Design the gear that takes a servo motor's torque into the planetary reducer of a press ram: it drives three planets of 28 teeth, module 0.4 and 20°, on a 9 mm radius, at up to 6,000 rpm, and a jam puts 0.468 N m on it in either direction. From the motor's mounting face, the 7.98 mm shaft ends at 25 mm and has a flat, 3.5 mm from its axis, over the last 18 mm; a 12 mm lip seal sits at 24 to 27 mm, in a holder bored 32 mm up to 22 mm and 13 mm from there to the seal. The planets run from 38 to 48 mm, inside a carrier whose 10 mm central hole starts at 34.4 mm and is 15.2 mm deep; the teeth run in grease at up to 70 °C, and 300 gears are made a year.

Centre distance and planets fix the tooth count: 2 x 9/0.4 - 28 = 17. The roots are then 5.8 mm across, too small to hold an 8 mm bore, so the teeth stand beyond the shaft's end on a neck.

The neck is 5.4 mm, just under the roots, so that the hob can run out. In a jam it carries 16 x 468/(π x 5.4³) = 15 MPa. The teeth are 11 mm long and cover the planets' full 10 mm.

The 16 mm hub gives an M4 set screw 4 mm of thread above the shaft's flat. Behind it the seal runs on a 12 mm land, with a relief where the grinding wheel runs out and a 1 mm chamfer that leads it through the seal's lip.

The gear is 42CrMo4, turned, hobbed on its bore and nitrided for wear. The bore is then honed and the land ground true to it, since a land that ran out would work the lip at every turn.

The part in CadQuery (millimetres):

```python
"""Sun gear. The gear seal runs on the ground land behind the hub; the hob runs out in the neck.

The axis is y. y = 0 is the hub's open end, 8 mm from the motor's mounting face, and the teeth lie toward +y.
"""

import math
import cadquery as cq

WHEEL_RELIEF, WHEEL_RELIEF_L = 0.5, 1.5  # run-out of a grinding wheel, on the diameter and along it
SET_SCREW = 4
FLANGE_T = 10
BODY_L = 380
BODY_Y = FLANGE_T
CASE_Y = BODY_Y + BODY_L
PLATE_T = 6
PLATE_Y = CASE_Y - PLATE_T
REDUCER_L = 90
REDUCER_Y = PLATE_Y - REDUCER_L
MODULE = 0.4
SUN_TEETH = 17
BACKLASH = 0.03
RING_Y = REDUCER_Y + 37
PLANET_Y = RING_Y + 1
PLANET_L = 10
SUN_Y, SUN_HUB_D, SUN_HUB_L, SUN_BORE_L, SUN_LOCK = REDUCER_Y + 8, 16, 21, 18, 8
SUN_L, SUN_FACE, SUN_NECK_D, SUN_RAMP, TOOTH_EDGE = PLANET_Y + PLANET_L - SUN_Y, 11, 5.4, 1.5, 0.3
SUN_LAND_D = 12
SUN_LAND_L = 8
SUN_LAND_EDGE = 1
MOTOR_SHAFT_D = 8


def gear_outline(teeth, tip, root, thicker, turn=90):
    """Involute teeth of 20 degrees, the first at the angle turn; tip and root are in modules from the pitch circle."""
    pitch_r, pressure = MODULE * teeth / 2, math.radians(20)
    base_r, tip_r, root_r = pitch_r * math.cos(pressure), pitch_r + tip * MODULE, pitch_r - root * MODULE

    def flank(k, r, side):
        roll = math.acos(min(base_r / r, 1))
        half = (math.pi * MODULE / 2 + thicker) / (2 * pitch_r) + math.tan(pressure) - pressure - math.tan(roll) + roll
        angle = math.radians(turn + 360 * k / teeth) + side * half
        return r * math.cos(angle), r * math.sin(angle)

    outline = cq.Workplane("XZ").moveTo(*flank(0, root_r, -1))
    for k in range(teeth):
        outline = (
            outline.lineTo(*flank(k, base_r, -1))
            .threePointArc(flank(k, pitch_r, -1), flank(k, tip_r, -1))
            .lineTo(*flank(k, tip_r, 1))
            .threePointArc(flank(k, pitch_r, 1), flank(k, base_r, 1))
            .lineTo(*flank(k, root_r, 1))
            .lineTo(*flank(k + 1, root_r, -1))
        )
    return outline.close()


def tooth_gaps(teeth, length):
    """What the hob takes out of a blank."""
    gear = gear_outline(teeth, 1.1, 1.25, -BACKLASH, turn=270).extrude(length)
    return cq.Workplane("XZ").circle(MODULE * teeth).extrude(length).cut(gear)


def tip_diameter(teeth):
    return MODULE * (teeth + 2)


hub, land, neck, tip = SUN_HUB_D / 2, SUN_LAND_D / 2, SUN_NECK_D / 2, tip_diameter(SUN_TEETH) / 2
shoulder, teeth_from = SUN_HUB_L - SUN_LAND_L, SUN_L - SUN_FACE
relief = land - WHEEL_RELIEF / 2
neck_fillet = 1

sun = (
    cq.Workplane("XY")
    .lineTo(hub - TOOTH_EDGE, 0)
    .lineTo(hub, TOOTH_EDGE)
    .lineTo(hub, shoulder - TOOTH_EDGE)
    .lineTo(hub - TOOTH_EDGE, shoulder)
    .lineTo(relief, shoulder)
    .lineTo(relief, shoulder + WHEEL_RELIEF_L)
    .lineTo(land, shoulder + WHEEL_RELIEF_L)
    .lineTo(land, SUN_HUB_L - SUN_LAND_EDGE)
    .lineTo(land - SUN_LAND_EDGE, SUN_HUB_L)
    .lineTo(neck + neck_fillet, SUN_HUB_L)
    .tangentArcPoint((neck, SUN_HUB_L + neck_fillet), relative=False)
    .lineTo(neck, teeth_from - SUN_RAMP)
    .lineTo(tip, teeth_from)
    .lineTo(tip, SUN_L - TOOTH_EDGE)
    .lineTo(tip - TOOTH_EDGE, SUN_L)
    .lineTo(0, SUN_L)
    .close()
    .revolve(360, (0, 0, 0), (0, 1, 0))
)
sun = sun.cut(tooth_gaps(SUN_TEETH, SUN_FACE + SUN_RAMP).translate((0, SUN_L, 0)))

# motor shaft bore, with a drill point and a chamfered mouth
bore, mouth = MOTOR_SHAFT_D / 2, 0.3
sun = sun.cut(
    cq.Workplane("XY")
    .polyline([(0, 0), (bore + mouth, 0), (bore, mouth), (bore, SUN_BORE_L), (0, SUN_BORE_L + 0.3 * MOTOR_SHAFT_D)])
    .close()
    .revolve(360, (0, 0, 0), (0, 1, 0))
)

# set screw hole, through one wall
sun = sun.cut(
    cq.Workplane("XY", origin=(0, SUN_LOCK, hub))
    .circle(SET_SCREW / 2)
    .extrude(-((SUN_HUB_D - MOTOR_SHAFT_D) / 2 + 1))
)

result = sun
```
